In a wafer sorter each cassette stands on a small plate above the deck. Three posts carry a plate, and set its height and level. Heights count from the deck's top.
- The deck is 20 mm aluminium with a through thread M12 for each post. A flange nut, 12 high, locks the post from above.
- The plate's underside is at 110, to be adjusted by 4 up or down with a spanner while the neighbouring stations stay in place.
- An M5 screw comes down through the plate and reaches 9 below it. Its slot is 9 x 5.5, and lets the plate shift 2 either way; the post must still bear all round the slot.
- A full cassette weighs 20 N, and may land on one post.
- Clean air flows past to the deck; surfaces are wiped with isopropanol and may not flake.
- 360 a year.

Height is set by screwing the post in or out of the deck, so it is a turned part with an M12 thread at its foot. It normally sits 16 deep in the 20 mm deck. Lowered by 4 it ends flush underneath; raised by 4 it still has about 11 mm of full thread in the deck.

I chose 303 stainless because it turns well and needs no coating that could flake. The body is 16 mm bright bar. With the plate pushed to the end of its slot, the slot's far end lies 6.5 from the post's axis, inside the 8 mm radius, so the plate is carried all round.

Between thread and body a relief of 9.4 lets the threading tool run out. It is the thinnest section, and 20 N on its 69 mm2 is only 0.3 MPa.

Two flats, 14 across, begin 26 above the deck. That is 14 over the nut, so one spanner can hold the post while another locks the nut. The M5 thread in the top is 12 deep for the screw's 9.

The model, in build123d:

```python
"""Station post."""

from functools import cache
from build123d import *

PITCH = {2: 0.4, 2.5: 0.45, 3: 0.5, 4: 0.7, 5: 0.8, 6: 1, 8: 1.25, 10: 1.5, 12: 1.75}


def grid(us, vs):
    return [(u, v) for u in us for v in vs]


def both(size, about=0):
    return about - size, about + size


DECK_Z = 780
LOAD_Z, STATION_T = 896, 6
STATION_POST_D = 16
STATION_POST_SUNK = 16
POST_THREAD = 17
POST_RELIEF = (9.4, 21)
POST_FLATS = (14, 26, 38)
ADD, CUT = Mode.ADD, Mode.SUBTRACT
WAYS = {"+X": (1, 0, 0), "-X": (-1, 0, 0), "+Y": (0, 1, 0), "-Y": (0, -1, 0), "+Z": (0, 0, 1), "-Z": (0, 0, -1)}
CENTRE = [(0, 0)]


def plane(axis, level):
    """The sketch plane across an axis: (x, y) across Z, (x, z) across Y, (y, z) across X."""
    return {"X": Plane.YZ.offset(level), "Y": Plane.XZ.offset(-level), "Z": Plane.XY.offset(level)}[axis]


def spot(point, level, axis):
    u, v = point
    return {"X": (level, u, v), "Y": (u, level, v), "Z": (u, v, level)}[axis]


def outline(corners):
    """A sketch through corners (u, v) or (u, v, radius)."""
    with BuildSketch() as sketch:
        with BuildLine():
            Polyline(*(c[:2] for c in corners), close=True)
        make_face()
        for corner in corners:
            if len(corner) > 2:
                fillet(sketch.vertices().sort_by_distance((*corner[:2], 0))[0], corner[2])
    return sketch.sketch


def pad(sketch, a, b, axis="Z", mode=ADD):
    extrude(plane(axis, min(a, b)) * sketch, abs(b - a), dir=WAYS["+" + axis], mode=mode)


def blocks(points, w, h, a, b, axis="Z", r=0, mode=ADD):
    with BuildSketch() as sketch, Locations(*points):
        RectangleRounded(w, h, r) if r else Rectangle(w, h)
    pad(sketch.sketch, a, b, axis, mode)


@cache
def hole_form(*profile):
    with BuildPart() as form:
        turned([(0, 0), *((d / 2, depth) for d, depth in profile), (0, profile[-1][1])])
    return form.part


def formed_holes(points, face, back, axis, *profile):
    """Holes from face toward back, by their corners (diameter, depth)."""
    form = hole_form(*profile)
    with Locations(*on(points, face, ("+" if back > face else "-") + axis)):
        add(form, mode=CUT)


def tapped(points, m, mouth, end, axis="Z"):
    """Blind threads from mouth to end, drilled two pitches deeper."""
    depth, core = abs(end - mouth), m - PITCH[m]
    formed_holes(points, mouth, end, axis, (m, 0), (m, depth), (core, depth), (core, depth + 2 * PITCH[m]))


def on(points, level, way="+Z"):
    """Places at points of a face, with their z along way."""
    turn = Plane((0, 0, 0), x_dir=WAYS["+Y" if way[1] == "X" else "+X"], z_dir=WAYS[way]).location
    return [Pos(*spot(p, level, way[1])) * turn for p in points]


def turned(profile, mode=ADD):
    """Revolves corners (radius, z) about z."""
    revolve(Plane.XZ * outline(profile), Axis.Z, mode=mode)


def stepped(start, *steps, mode=ADD):
    """A shaft or bore along z from start; each step is (diameter, where it ends)."""
    levels = [start, *(z for _, z in steps)]
    turned([(0, start), *((d / 2, z) for (d, b), a in zip(steps, levels) for z in (a, b)), (0, levels[-1])], mode)


def rim(piece, end=-1, axis=Axis.Z):
    """The outer edges of the last or first face along an axis."""
    return piece.faces().filter_by(axis).group_by(axis)[end].sort_by(SortBy.AREA)[-1].outer_wire().edges()


POST_H = LOAD_Z - STATION_T - DECK_Z

with BuildPart() as piece:
    stepped(-STATION_POST_SUNK, (12, POST_THREAD), POST_RELIEF, (STATION_POST_D, POST_H))
    chamfer(rim(piece, 0), 1.2)
    blocks(grid(both(POST_FLATS[0] / 2 + 2), (0,)), 4, STATION_POST_D, *POST_FLATS[1:], mode=CUT)
    tapped(CENTRE, 5, POST_H, POST_H - 12)

result = piece.part
```
